Design the bearing in which a mower's caster spindle turns and slides. Heights in mm are from the ground, on the spindle's axis.

- Spindle: 7.96 diameter. A 12 collar stops under the bearing at z = 88. A clip at z = 122 must stop on the bearing's top after the caster has dropped 10.
- Housing: a blind bore from below, 14.15 at the floor (z = 96), narrowing by 0.55° a side.
- The floor has two 2.3 pilot holes, 23 from the axis and 90° apart. On the other side of the mower their pattern is mirrored; one part should serve both.
- The caster must come out from below without opening the housing.
- The fork turns underneath, its top at z = 81.
- Worst load: 100 N sideways on the caster at z = 35.
- Wet, gritty, no regular greasing. 40,000 a year.

Acetal runs on steel without grease and hardly swells in water, so it suits a wet pivot that turns slowly. The bore is 8.1 mm, which leaves 0.14 mm round the spindle. It is moulded with draft and then reamed, because a tapered bore would carry the spindle at one end only.

The clip and the collar fix the ends at z = 112 and 88, so the bearing is 24 mm long. The sideways load makes 6.5 N m about its middle, and the pressure peaks at about 9 MPa at the lower mouth. Acetal takes that as a short knock.

The outside is 14 mm at the floor and tapers with the housing, with 0.15 mm of clearance all the way up. A flange 3.5 mm thick lies under the floor and takes two screws from below. Its two arms are equal and at right angles, so a quarter turn fits the same part to the other side.

The model, in build123d:

```python
"""Caster bush. Goes into its tower from below, together with the caster."""

import math
from build123d import *

CUT = Mode.SUBTRACT
CLEAR_3 = 3.3
LEAST_DRAFT = 0.55
FLOOR_Z = 96
BUSH_BORE = 8.1
BUSH_D = 14
BUSH_Z = (88, 112)
BUSH_FLANGE = 3.5
BUSH_EAR = 23


def lean(length, degrees):
    return abs(length) * math.tan(math.radians(degrees))


def outline(corners, inset=0, z=0):
    """A closed wire through anticlockwise corners (x, y, radius), drawn in by inset."""
    corners, ends, edges = [(*corner, 0)[:3] for corner in corners], [], []
    for before, (x, y, r), after in zip(corners[-1:] + corners, corners, corners[1:] + corners[:1]):
        a, b = Vector(x - before[0], y - before[1]).normalized(), Vector(after[0] - x, after[1] - y).normalized()
        turn, inward = math.atan2(a.cross(b).Z, a.dot(b)), Vector(-(a + b).Y, (a + b).X).normalized()
        at, sign = Vector(x, y, z) + inward * (inset / math.cos(turn / 2)), math.copysign(1, turn)
        r = r and max(r - sign * inset, 0.3)
        run = r * abs(math.tan(turn / 2))
        ends.append((at - a * run, at + inward * (sign * r * (1 / math.cos(turn / 2) - 1)), at + b * run, r))
    for (start, middle, end, r), following in zip(ends, ends[1:] + ends[:1]):
        if r:
            edges.append(Edge.make_three_point_arc(start, middle, end))
        edges.append(Edge.make_line(end, following[0]))
    return Wire(edges)


def prism(corners, z0, z1, draft=0, inset=0):
    """The outline at z0, carried to z1 and narrowed by the draft."""
    if not draft:
        return Solid.extrude(Face(outline(corners, inset, z0)), (0, 0, z1 - z0))
    return Solid.make_loft([outline(corners, inset, z0), outline(corners, inset + lean(z1 - z0, draft), z1)], True)


def turned(profile):
    """A section (r, z) or (r, z, radius), revolved about z."""
    return Solid.revolve(Plane.XZ * Face(outline(profile)), 360, Axis.Z)


def peg(d, z0, z1, draft=0):
    """A round of diameter d at z0, narrowed by the draft towards z1."""
    return turned([(0, z0), (d / 2, z0), (d / 2 - lean(z1 - z0, draft), z1), (0, z1)])


def seat(d, floor, mouth, draft=0):
    """A bore of diameter d at its floor, with a lead-in at its mouth."""
    lead, wide = math.copysign(0.5, mouth - floor), d / 2 + lean(mouth - floor, draft)
    return turned([(0, floor), (d / 2, floor), (wide, mouth - lead), (wide + 0.4, mouth), (0, mouth)])


def at(places, shape):
    return [Pos(*place[:2]) * shape for place in places]


foot, top = BUSH_Z
under, tip = FLOOR_Z - BUSH_FLANGE, BUSH_EAR + 6
with BuildPart() as bush:
    add([peg(BUSH_D, under, foot, 1), peg(BUSH_D, FLOOR_Z, top, LEAST_DRAFT)])
    chamfer(bush.edges().sort_by(Axis.Z)[-1], 0.4)
    add(prism([(9, 9, 9), (-tip, 9, 6), (-tip, -4, 6), (-4, -tip, 6), (9, -tip, 6)], FLOOR_Z, under, 1))
    add([seat(BUSH_BORE, top, foot), *at([(-BUSH_EAR, 0), (0, -BUSH_EAR)], peg(CLEAR_3, under, FLOOR_Z))], mode=CUT)

result = bush.part
```
